- Stiffens the edge of a hatch in a boat's deck, from below.
- Datum: hatch centre, deck underside, x to port, y aft, z up, in mm.
- Deck: formed ASA, 3 thick, with a cut-out 216 x 350, corners R25.
- Lid: its underside at z 5. Its sponge seal presses on the deck in a band 6 wide, whose outer edge is 232 x 366, with about 90 N in all.
- Clear opening needed: at least 200 x 335, for a battery and two electronics boxes.
- Two hinge blocks on the deck: M3 screws from above at x -123.25, y ±134 and ±146. Each pulls up with about 20 N.
- Two latch arms turn beneath, and press up on the port side with about 25 N each.
- Full sun, splashes. The seal's band must stay flat, hot or cold.
- 120 a year.

A stiff ring of another material would bow the deck when the sun heats it. I make the coaming of ASA like the deck, routed from sheet, so both swell alike and the seal's band stays flat.

The ring is 10.5 mm thick and 15 wide, and it backs the whole band. The opening is 210 x 344 mm. A lip fits the deck's cut-out with 0.2 mm of play all round, so it places the ring without a jig. It rises 4.5 mm, which is 1.5 above the deck: enough to hold back water that lies there, and still 0.5 under the lid.

The hinge screws fall outside the ring, so two ears, 24 mm long, reach out to them. Their inserts sit in blind holes 7 mm deep from the top. Once the deck is bonded over them they cannot pull out, and 3.5 mm of plastic closes them below.

The model, in build123d:

```python
"""Coaming. Of the deck's own plastic, so that the two swell alike and the gasket's land stays flat in the sun. Its lip places it, and stands up round the opening.
Here z = 0 is the ring's underside, so the deck's underside, the brief's datum, lies at z = 10.5."""

from build123d import *

SIDES = (1, -1)  # aft, fore
JOINT_PLAY = 0.2
HATCH_W = 256
HATCH_L = 390
HATCH_R = 45
OPENING_INSET, DECK_CUT_INSET, COAMING_INSET, COAMING_T, COAMING_LIP_H = 23, 20, 8, 10.5, 4.5  # the lip rises through the deck
HINGE_NOTCH_X = 10 - HATCH_W / 2
HINGE_PLAY = 0.5
HINGE_SCREW_YS = (134, 146)
HINGE_INSERT_HOLE = 7
HINGE_SCREW_X, HINGE_SEAT_Y = (HINGE_NOTCH_X - HINGE_PLAY - HATCH_W / 2) / 2, sum(HINGE_SCREW_YS) / 2
EAR_W, EAR_R = 24, 4.5  # of the coaming, under the hinges


def hatch_outline(inset):
    """Width, length and corner radius of the hatch, moved inset inward."""
    return HATCH_W - 2 * inset, HATCH_L - 2 * inset, HATCH_R - inset


HINGE_SCREWS = [(HINGE_SCREW_X, s * y) for s in SIDES for y in HINGE_SCREW_YS]


def coaming_outline():
    with BuildSketch() as outline:
        RectangleRounded(*hatch_outline(COAMING_INSET))
        with Locations((-HATCH_W / 2, 0)), GridLocations(0, 2 * HINGE_SEAT_Y, 1, 2):  # ears for the hinges
            RectangleRounded(EAR_W, EAR_W, EAR_R / 2, align=(Align.MIN, Align.CENTER))
        fillet(outline.vertices().filter_by_position(Axis.X, COAMING_INSET - 1 - HATCH_W / 2, COAMING_INSET + 1 - HATCH_W / 2), EAR_R)
    return outline.sketch


with BuildPart() as coaming:
    extrude(coaming_outline(), COAMING_T)
    with BuildSketch(Plane.XY.offset(COAMING_T)):
        RectangleRounded(*hatch_outline(DECK_CUT_INSET + JOINT_PLAY))
    extrude(amount=COAMING_LIP_H)
    with BuildSketch():
        RectangleRounded(*hatch_outline(OPENING_INSET))
    extrude(amount=COAMING_T + COAMING_LIP_H, mode=Mode.SUBTRACT)
    with Locations(*[(x, y, COAMING_T) for x, y in HINGE_SCREWS]):  # blind heat-set inserts, which the deck traps
        Hole(4 / 2, HINGE_INSERT_HOLE)

result = coaming.part
```
